One shaft a motor, 1,000 a year, carries 9.5 N m peak, 300 N across the middle of its output end and 100 N either way along it, at up to 4,000 rpm. Its datum is the shoulder on which a customer's hub seats: ahead of it the hub has an 11 mm bore 23 mm long, a 4 mm key and an M4 pulling screw. Behind it come a seal lip for 15 mm diameter, from 0.5 to 5.5 mm; a bearing of 15 mm bore, from 7 to 18 mm, fixed both ways; rotor parts of 17 H6 bore, from 31 to 129 mm; a bearing of 12 mm bore, from 141 to 151 mm; and a resolver rotor of 9.52 mm bore, from 155 to 171 mm, clamped endwise.

Everything threads on from the two ends, so the diameters step up to one 20 mm collar. The front bearing goes on from the front and is held by the collar and a circlip groove. The rotor parts, on a 17.04 mm seat, the rear bearing and the resolver follow from the rear. An M8x1 thread takes the clamping nut.

The shaft is C45, turned from bar. The seal land is hardened against wear, and all seats are ground in one holding so that they share an axis. That takes a centre at each end. In front, the plain mouth of the M4 hole would give the grinder only an edge to bear on, so it opens into a 60 degree centre 6.7 mm across; it runs 2.3 mm deep and stops short of the keyway, which ends 3 mm from the face. Undercuts 0.2 mm deep let the wheel run out at the shoulders.

The keyed end is the weakest part. Taken as a plain 8.5 mm round, it sees 79 MPa in torsion and, where the keyway starts, 50 MPa in bending, or 146 MPa combined, under half of C45's yield before notch effects. Between the 2.5 mm deep keyway and the M4 thread only 1 mm of steel remains.

The model, in build123d:

```python
"""Shaft. z = 0 is the shoulder in the mounting face; the keyway is at +x."""

import math
from build123d import *

CHAMFER = 0.5
END_D, END_L = 11, 23
KEY_W, KEY_DEEP, KEY_L, KEY_FROM = 4, 2.5, 18.5, 1.5
END_THREAD, END_TAPPED, END_DRILLED = 4, 11, 14
M4_CORE = 3.3
END_CENTRE_D = 6.7  # 60 degree centre at the mouth of the M4 hole, for grinding
LEAD_IN = (0.4, 1)  # across and along, where the seal goes on
FRONT_BEARING, REAR_BEARING = (15, 35, 11), (12, 32, 10)
X_FRONT_BEARING, X_REAR_BEARING = -7, -141
X_COLLAR = X_FRONT_BEARING - FRONT_BEARING[2]
SHAFT_CLIP_GROOVE = 14.3
SHAFT_CLIP_SLOT = 1.1
SHEET, SHEETS = 0.5, 180
STACK = SHEET * SHEETS
X_STACK = -35
X_STACK_END = X_STACK - STACK
CORE_BORE = 17
PRESS_FIT = 0.04
BALANCE_T = 4
COLLAR_D, REAR_SHOULDER_D, EASED, CENTRE_DEEP = 20, 16, 0.2, 2.6
UNDERCUT_R, UNDERCUT_DEEP = 0.5, 0.2  # run-out for the grinding wheel at each shoulder
RESOLVER_L = 16
X_RESOLVER = -155
JOURNAL_D = 9.515
NUT_THREAD = 8
X_JOURNAL_END = X_RESOLVER - RESOLVER_L + 0.5
RELIEF_D, RELIEF_W, X_TAIL = 6.6, 2, -180.5
DOWN = (Align.CENTER, Align.CENTER, Align.MAX)


def half_section(points):
    """The face between the axis and an outline of (diameter, z), to revolve about z."""
    with BuildSketch(Plane.XZ) as section:
        with BuildLine():
            Polyline(*[(d / 2, z) for d, z in points], close=True)
        make_face()
    return section.sketch


def drilled(core, depth):
    """Half section of a blind hole below z = 0, with the point of a 140 degree drill."""
    return half_section([(0, 0), (core, 0), (core, -depth), (0, -depth - core / 2 * math.tan(math.radians(20)))])


def blind_hole(size, core, sized, depth):
    """Drilled at the core's diameter, and tapped or reamed to size near its mouth."""
    with BuildPart() as hole:
        revolve(drilled(core, depth), axis=Axis.Z)
        Cylinder(size / 2, sized, align=DOWN)
    return hole.part


X_CLIP = X_FRONT_BEARING + SHAFT_CLIP_SLOT
X_CORE_SEAT, X_CORE_SEAT_END = X_STACK + BALANCE_T, X_STACK_END - BALANCE_T - 1
X_REAR_SEAT_END = X_REAR_BEARING - REAR_BEARING[2]
CORE_SEAT_D = CORE_BORE + PRESS_FIT
SHAFT_FRONT = [
    (END_D - 2 * CHAMFER, END_L), (END_D, END_L - CHAMFER), (END_D, 0), *[(FRONT_BEARING[0] - 2 * LEAD_IN[0], 0), (FRONT_BEARING[0], -LEAD_IN[1])],
    (FRONT_BEARING[0], X_CLIP), (SHAFT_CLIP_GROOVE, X_CLIP), (SHAFT_CLIP_GROOVE, X_FRONT_BEARING), (FRONT_BEARING[0], X_FRONT_BEARING),
    (FRONT_BEARING[0], X_COLLAR), (COLLAR_D, X_COLLAR)]
SHAFT_REAR = [
    (COLLAR_D, X_CORE_SEAT), (CORE_SEAT_D, X_CORE_SEAT), (CORE_SEAT_D, X_CORE_SEAT_END), (REAR_SHOULDER_D, X_CORE_SEAT_END - 2),
    (REAR_SHOULDER_D, X_REAR_BEARING), (REAR_BEARING[0], X_REAR_BEARING), (REAR_BEARING[0], X_REAR_SEAT_END), (REAR_BEARING[0] - EASED, X_REAR_SEAT_END - CHAMFER),
    (REAR_BEARING[0] - EASED, X_RESOLVER), (JOURNAL_D, X_RESOLVER), (JOURNAL_D, X_JOURNAL_END + CHAMFER), (JOURNAL_D - 2 * CHAMFER, X_JOURNAL_END),
    (RELIEF_D, X_JOURNAL_END), (RELIEF_D, X_JOURNAL_END - RELIEF_W), (NUT_THREAD, X_JOURNAL_END - RELIEF_W),
    (NUT_THREAD, X_TAIL + 0.7), (RELIEF_D, X_TAIL)]
UNDERCUTS = [(d - 2 * UNDERCUT_DEEP, x + way * UNDERCUT_R) for d, x, way in (
    (END_D, 0, 1), (FRONT_BEARING[0], X_COLLAR, 1), (CORE_SEAT_D, X_CORE_SEAT, -1), (REAR_BEARING[0], X_REAR_BEARING, -1), (JOURNAL_D, X_RESOLVER, -1))]

end_hole = blind_hole(END_THREAD, M4_CORE, END_TAPPED, END_DRILLED)
outline = half_section([(0, END_L), *SHAFT_FRONT, *SHAFT_REAR, (2 * CENTRE_DEEP * math.tan(math.radians(30)), X_TAIL), (0, X_TAIL + CENTRE_DEEP)])
with BuildPart() as shaft:
    with BuildSketch(Plane.XZ):
        add(Plane.XZ.to_local_coords(outline))
        with Locations(*[(d / 2, z) for d, z in UNDERCUTS]):
            SlotOverall(4 * UNDERCUT_R, 2 * UNDERCUT_R, align=(Align.MIN, Align.CENTER), mode=Mode.SUBTRACT)
    revolve(axis=Axis.Z)
    with Locations((0, 0, END_L)):
        add(end_hole, mode=Mode.SUBTRACT)
        Cone(M4_CORE / 2, END_CENTRE_D / 2, (END_CENTRE_D - M4_CORE) / 2 / math.tan(math.radians(30)), align=DOWN, mode=Mode.SUBTRACT)
    with BuildSketch(Plane.YZ.offset(END_D / 2 - KEY_DEEP)):
        with Locations((0, KEY_FROM + KEY_L / 2)):
            SlotOverall(KEY_L, KEY_W, rotation=90)
    extrude(amount=KEY_DEEP, mode=Mode.SUBTRACT)

result = shaft.part
```
